When a toy robot's motor reverses, this arm carries a small gear from one mesh to another. It swings on a 2 mm shaft, with the gear's axis 5.25 mm away, from 0 to 175.7 degrees. Two round posts stop it: one of 5.46 mm diameter, 8.48 mm from the shaft at -36.2 degrees, and one of 2.96 mm, 6.6 mm away at 213 degrees. Between 1 and 7.1 mm up, nothing else stands within 8 mm of the shaft.

Heights count from the post under the arm. Both stops reach up to 7.1 mm, where they have those diameters, and widen downward by 0.6 degrees a side. Another gear's hub turns at 7.3. The small gear runs from 7.8 to 15.8 on a headed pin: a 2 mm shank, then a tenon of 1.8 mm, knurled to 1.95 over the crests, 2.8 long, 13.4 in all. The head's underside must lie at 17.4: a spring between it and the gear presses the gear on the arm, and that friction carries the arm over. Each tooth contact pushes with up to 10 N. Make 100,000 a year.

The stops set how deep the gear meshes, so the arm's end has to be accurate where it lands. I round it to 2.5 mm about the gear's axis. It lands at the plate's foot, 3.9 mm below the posts' tops, where their draft adds 0.04 mm to the radius. Against the larger post that makes 2.5 + 2.77 = 5.27 mm between centres, and against the smaller one 4.02 mm.

Acetal slides on the shaft without a bush and moulds in one shot. The plate is 4 mm thick, from 3.2 to 7.2 mm, just under the neighbouring hub. A 4.6 mm hub below it makes the bearing 7.1 mm long, which steadies the arm against the gear's sideways load. A small boss lifts the gear clear of the plate, to 7.8 mm.

The pin's seat is blind and stepped, 1.98 then 1.78 mm, so both shank and tenon press in. Its floor at 4.0 mm puts the head at 17.4 without a gauge, and leaves 0.8 mm of plastic below.

The part in CadQuery (millimetres):

```python
"""Swing arm. z = 0 lies 13 mm above the post under the arm; x points from the shaft to the gear's axis."""

from math import radians, tan
import cadquery as cq

DRAFT = 0.6
PIN_SEAT = 1.98
PIN_BORE = 2.1
SHORT_PIN_LENGTH = 13.4
TENON_LENGTH = 2.8
TENON_SEAT = 1.78
PINION_SPACING = 5.25
IDLER_X = (-5.2, 2.8)
DRAG_X = (2.8, 4.4)
SWING_ARM_X = (-9.8, -5.8)
SWING_HUB_END = -12.9


def rod(start, length, d):
    """A pin or hole of diameter d at start, along z; a negative length goes down."""
    return cq.Workplane("XY", origin=start).circle(d / 2).extrude(length)


def short_pin_seat(head):
    """The blind hole for a short pin whose head lies at head; its floor sets the pin's depth."""
    return rod(head, -(SHORT_PIN_LENGTH - TENON_LENGTH), PIN_SEAT).union(rod(head, -SHORT_PIN_LENGTH, TENON_SEAT))


SWING_ARM_R = 2.5

hub_length = SWING_ARM_X[0] - SWING_HUB_END
hub = cq.Solid.makeCone(
    4.6 / 2,
    4.6 / 2 - hub_length * tan(radians(DRAFT)),
    hub_length,
    pnt=cq.Vector(0, 0, SWING_ARM_X[0]),
    dir=cq.Vector(0, 0, -1),
)

arm = (
    cq.Workplane("XY", origin=(PINION_SPACING / 2, 0, SWING_ARM_X[0]))
    .slot2D(PINION_SPACING + 2 * SWING_ARM_R, 2 * SWING_ARM_R)
    .extrude(SWING_ARM_X[1] - SWING_ARM_X[0])
    .union(cq.Workplane(obj=hub))
    .union(rod((PINION_SPACING, 0, SWING_ARM_X[1]), IDLER_X[0] - SWING_ARM_X[1], 3.6))
    .cut(rod((0, 0, -20), 20, PIN_BORE))
    .cut(short_pin_seat((PINION_SPACING, 0, DRAG_X[1])))
)

result = arm
```
